- Encloses the whole elbow drive of a robot arm, 105 mm deep, and bolts to the side of the upper arm.
- Datum: the front face of the output bearing, z = 0; the drive lies toward -z.
- The forearm's bracket turns in front, from z = 1.
- Bearing: outer ring 65 x 10, standing 2 out of its seat. Cap 82 across, eight M3 on a 73 circle.
- Gear ring: 70 x 7.5, seat at z = -34.3, twelve M3 on a 62 circle. Cup room: 54.
- Motor: 81 across, shoulder at z = -41.8, six M3 on a 75 circle.
- Upper arm: flat face at z = -108, eight M4 on a 92 circle from 0°, and two 3 mm dowels midway between screws.
- A magnet disc's set screw at z = -103 must be reached from outside at 112.5°.
- Peak torque 82 N m. Glaze mist. 30 yearly.

The upper arm's face closes the rear, so the barrel has to be long enough for motor, brake and encoder together: 108 mm. It is turned from 6061-T6, with all the drive's seats bored in line.

The outside is 102, set by the arm's M4 circle of 92: the threads need metal on both sides. They sit in a rear lip 13 long with a bore of 83. In front of the lip the bore opens to 97, which leaves a 2.5 mm wall and room for plugs and leads. In twist that wall sees 82 000 / (2π × 49.75² × 2.5) = 2.1 MPa.

At the front a ring of 107 runs up to z = 0 and shields the foot of the bearing's cap, which stands in an 84 mm recess, 2 deep. That leaves a 1 mm gap to the turning bracket.

A 3.5 mm hole at 112.5° leads through the lip to the set screw, midway between two M4 threads. A push-in plug can close it.

CAD program (CadQuery, mm):

```python
"""Elbow housing."""

import cadquery as cq

CAP_PILOT = 2  # the outer ring stands this far out of its housing, and centres the cap
LEAD = 0.5  # lead-in chamfer
PITCH = {3: 0.5, 4: 0.7}
HEAD = {3: (5.5, 3)}  # ISO 4762: across, high
DOWEL = 3
DOWEL_L = 10
PIN_FIT = 0.02  # a pin's hole is this much smaller where it is pressed in, and larger where it slides
DOWEL_SEAT = DOWEL - PIN_FIT
JOURNAL = 17
BALL_B = 5
SHAFT_SEAL = (JOURNAL, 23, 3)
ORING_ROOM = 0.8
DISC_T = 3
END_PLATE_T = 5.5
BRAKE_L = 13
MAGNET_SET = 3
SENSOR_H = 0.9
SENSOR_GAP = 0.4
ACCESS_D, ACCESS_ANGLE = 3.5, 112.5  # where a housing hides the output disc's set screw, a hole leads to it
BOARD_T = 1.6
SPACER_L = 7
LINK_BOLTS, CASE_BOLTS, SPLINE_BOLTS = 8, 6, 12
HALF_STEP = 180 / LINK_BOLTS
SPLINE_START = 180 / SPLINE_BOLTS

# J3 to J5, strain wave size 20
bearing_od, bearing_b, cup_room = 65, 10, 54
spline_d, spline_w, spline_pcd, spline_m, spline_screw, cup_l = 70, 7.5, 62, 3, 12, 21.3
stack, motor_l = 10, 19
case_d, case_pcd, case_screw = 81, 75, 45
cap_h, cap_pcd, cap_bolts, cap_m, cap_screw = 5, 73, 8, 3, 10

# z = 0 is the output bearing's front face, and the motor lies below it.
overhang = (motor_l - stack) / 2
z_boss = -bearing_b - DISC_T
z_seat = z_boss - cup_l
relief = (z_seat + spline_screw - spline_w + 4 * PITCH[spline_m] + 2.5, -bearing_b - 3)  # undercut that lightens a housing
z_case = z_seat - spline_w
z_seal = z_case - ORING_ROOM
z_ball = z_seal - SHAFT_SEAL[2]
z_wall = z_ball - BALL_B
z_stack = z_wall - 1 - overhang
z_plate = z_stack - stack - overhang - 1
z_brake = z_plate - END_PLATE_T
z_back = z_brake - BRAKE_L
z_board = z_back - SPACER_L
z_magnet = z_board - BOARD_T - SENSOR_H - SENSOR_GAP
z_access = z_magnet - MAGNET_SET
cap_grip = cap_h - HEAD[cap_m][1] - 0.1

CASE_FRONT = 6.5
NOSE_ROOM = 84
ARM_BACK = -60
ELBOW_D = 102
ELBOW_FRONT = 48
ELBOW_PCD = 92
ELBOW_BORE = 83
ELBOW_RING, ELBOW_RING_W = 107, 6


def outline(*corners):
    """Half section as (radius, z), from corners (diameter, z) or (diameter, z, chamfer)."""
    points, out = [cq.Vector(c[0] / 2, c[1], 0) for c in corners], []
    for k, corner in enumerate(corners):
        here = points[k]
        ends = [here + (points[j % len(points)] - here).normalized() * corner[2] for j in (k - 1, k + 1)] if len(corner) > 2 else [here]
        out += [(round(p.x, 4), round(p.y, 4)) for p in ends]
    return out


def under(z):
    return cq.Workplane(cq.Plane(origin=(0, 0, z), xDir=(1, 0, 0), normal=(0, 0, -1)))


def bore(places, d, depth):
    """Holes into the face at the given places."""
    return places.circle(d / 2).extrude(-depth)


def tapped(places, m, screw_in):
    """Blind threads for screws that enter so far, with room for the tap's lead."""
    return bore(places, m, screw_in + 2 * PITCH[m]).union(bore(places, m - PITCH[m], screw_in + 4 * PITCH[m]))


end, room = ARM_BACK - ELBOW_FRONT, ELBOW_D - 5
lip, pilot = end + 13, z_case - CASE_FRONT
profile = outline(
    # the inside, from the rear face to the front one, with undercuts behind and before the gear
    (ELBOW_BORE, end, LEAD), (ELBOW_BORE, lip), (room, lip), (room, pilot), (case_d, pilot),
    (case_d, z_case), (spline_d, z_case, 0.3), (spline_d, z_seat), (cup_room, z_seat),
    (cup_room, relief[0]), (room, relief[0]), (room, relief[1]), (cup_room, relief[1]),
    (cup_room, -bearing_b), (bearing_od, -bearing_b), (bearing_od, -CAP_PILOT, LEAD),
    # the front and the outside
    (NOSE_ROOM, -CAP_PILOT), (NOSE_ROOM, 0, 0.3), (ELBOW_RING, 0, LEAD), (ELBOW_RING, -ELBOW_RING_W),
    (ELBOW_D, -ELBOW_RING_W - (ELBOW_RING - ELBOW_D) / 2), (ELBOW_D, end, LEAD))

cap_places = cq.Workplane("XY", origin=(0, 0, -CAP_PILOT)).polarArray(cap_pcd / 2, 0, 360, cap_bolts)
spline_places = under(z_seat).polarArray(spline_pcd / 2, SPLINE_START, 360, SPLINE_BOLTS)
case_places = under(z_case).polarArray(case_pcd / 2, 0, 360, CASE_BOLTS)
link_places = under(end).polarArray(ELBOW_PCD / 2, 0, 360, LINK_BOLTS)
dowel_places = under(end).polarArray(ELBOW_PCD / 2, -HALF_STEP, 360, 2)

access = (
    cq.Workplane("YZ", origin=(ELBOW_D / 2, 0, z_access))
    .circle(ACCESS_D / 2)
    .extrude(-((ELBOW_D - ELBOW_BORE) / 2 + 1))
    .rotate((0, 0, 0), (0, 0, 1), ACCESS_ANGLE)
)

result = (
    cq.Workplane("XZ")
    .polyline(profile)
    .close()
    .revolve(360, (0, 0, 0), (0, 1, 0))
    .cut(tapped(cap_places, cap_m, cap_screw - cap_grip - CAP_PILOT))
    .cut(tapped(spline_places, spline_m, spline_screw - spline_w))
    .cut(tapped(case_places, 3, case_screw - (z_case - z_brake)))
    .cut(tapped(link_places, 4, 7))
    .cut(bore(dowel_places, DOWEL_SEAT, DOWEL_L / 2))
    .cut(access)
)
```
